Right-hand rail of a toy truck's lifting ladder, 150 a year, indoors. Datum: the pivot axis and the ladder's centre line; x to the tip, z up, y outward.

- It turns on a 7.9 mm dowel. The cheek's face is at y 21, carrying a 16 x 1.6 mm washer. A 33 N spring, 12 mm across, presses from the washer to a seat at y 13.
- 7.9 mm dowels join it to the left rail at (x, z) -43, 0 and 42, 108 and 165, -9.
- A sliding rail, 12 mm high, has its outer face at y 13, z 3. Its rear end travels from x 11 to 123; hold at least 45 mm of it. A 5.9 mm stud, 2.5 mm proud, travels from x 19 to 131 and must stop there with 45 N.
- At 60 degrees of lift it rests on a 60 degree ramp, 15 mm from the pivot axis. The deck is 54 mm below the pivot. A 7.9 mm shaft stays 25 mm below and 1 mm ahead of the pivot.

This rail is guide, hinge and stop at once, so I rout it from 10 mm acacia strip, 230 x 30 mm, with its outer face 1 mm from the cheek.

From the inner face come the dowel holes and a groove 13 mm high and 3.5 mm deep, 0.5 mm clear all round the sliding rail. It runs out at the tip, x 177, and holds 54 mm of that rail. A closed slot 2.5 mm deeper takes the stud; its ends are the stops, and 4 mm of wood stays behind it. The stud bears on about 5.9 x 2 mm, so 45 N gives 4 MPa along the grain.

From the outer face come a washer recess and a 12.5 mm spring pocket, 7 mm deep. The groove starts at x 9 to leave 2.7 mm of wood beside the pocket.

The tail reaches 53 mm back and ends 2 mm above the deck at full lift. There the fixed shaft would cut into the lower edge, so a round notch clears it.

The part in CadQuery (millimetres):

```python
"""Outer rail right, drawn flat: x to the tip and y up from the pivot axis, z outward from mid-thickness (the brief's y 15)."""

import cadquery as cq

HOLE = 8                                    # drill for a glued dowel
GLUE_GAP = 0.1
DOWEL = HOLE - GLUE_GAP                     # stock 5/16 inch dowel
RUNNING_HOLE = 8.5                          # for a dowel that turns
POCKET_R = 3.5                              # inside corners, for a 6 mm cutter
RAIL_L, RAIL_H, RAIL_T, RAIL_EASE = 230, 30, 10, 1.5
TAIL = 53
RAIL_CORNER_R = 4
LOW = -9
CROSS_DOWELS = [(-43, 0), (42, LOW), (108, LOW), (165, LOW)]
LIFT = 60                                   # above level
REACH = 400
INNER_L, STROKE = 224, 112
INNER_H = 12
INNER_RISE = 3                              # above the outer rail's centre line
TIP = REACH - TAIL
SLIDE_PLAY = 0.5                            # each side
GROOVE_START, GROOVE_DEPTH = 9, 3.5
STOP_AT, STOP_HOLE = 8 - INNER_L, 6         # the stud's place from the sliding rail's tip, and its hole there
STOP_DEPTH, STOP_SLOT_W = 2.5, 6.5          # the stud stands out, and runs in a stopped slot
STOP_X, STOP_D = TIP + STOP_AT, STOP_HOLE - GLUE_GAP
PIVOT_AT, WINCH_AT = (9, 45), (10, 20)
WASHER_RECESS_D, WASHER_SEAT = 16.5, 2      # for the nylon washer between spring and cheek
SPRING_POCKET_D, SPRING_SEAT = 12.5, 7
NOTCH_R, NOTCH_GAP = 8, 1.5                 # the rails clear the winch shaft at full lift


def shaft_notch():
    shaft = cq.Vector(WINCH_AT) - cq.Vector(PIVOT_AT)
    away = cq.Vector(0, 0, 1).cross(shaft).normalized()
    centre = shaft + away * (NOTCH_R - DOWEL / 2 - NOTCH_GAP)
    return (
        cq.Workplane("XY")
        .moveTo(centre.x, centre.y)
        .circle(NOTCH_R)
        .extrude(RAIL_T, both=True)
        .rotate((0, 0, 0), (0, 0, 1), -LIFT)
    )


def groove():
    length = RAIL_L - TAIL - GROOVE_START + POCKET_R
    return (
        cq.Workplane("XY", origin=(GROOVE_START, INNER_RISE, -RAIL_T / 2))
        .box(length, INNER_H + 2 * SLIDE_PLAY, GROOVE_DEPTH, centered=(False, True, False))
        .edges("|Z")
        .fillet(POCKET_R)
    )


def stop_slot():
    return (
        cq.Workplane("XY", origin=(STOP_X - STROKE / 2, INNER_RISE, -RAIL_T / 2))
        .slot2D(STROKE + STOP_D, STOP_SLOT_W)
        .extrude(GROOVE_DEPTH + STOP_DEPTH)
    )


def outer_rail(*recesses):
    """Grooved in its inner face, with recesses (diameter, depth) round the pivot in its outer."""
    rail = (
        cq.Workplane("XY", origin=(-TAIL, 0, 0))
        .box(RAIL_L, RAIL_H, RAIL_T, centered=(False, True, True))
        .edges("|Z")
        .fillet(RAIL_CORNER_R)
        .cut(shaft_notch())
        .faces("<Z or >Z")
        .edges()
        .fillet(RAIL_EASE)
        .cut(groove())
        .cut(stop_slot())
    )
    for d, depth in recesses:
        rail = rail.faces(">Z").workplane(origin=(0, 0, 0)).cboreHole(RUNNING_HOLE, d, depth)
    return rail.faces(">Z").workplane(origin=(0, 0, 0)).pushPoints(CROSS_DOWELS).hole(HOLE)


result = outer_rail((WASHER_RECESS_D, WASHER_SEAT), (SPRING_POCKET_D, SPRING_SEAT))
```
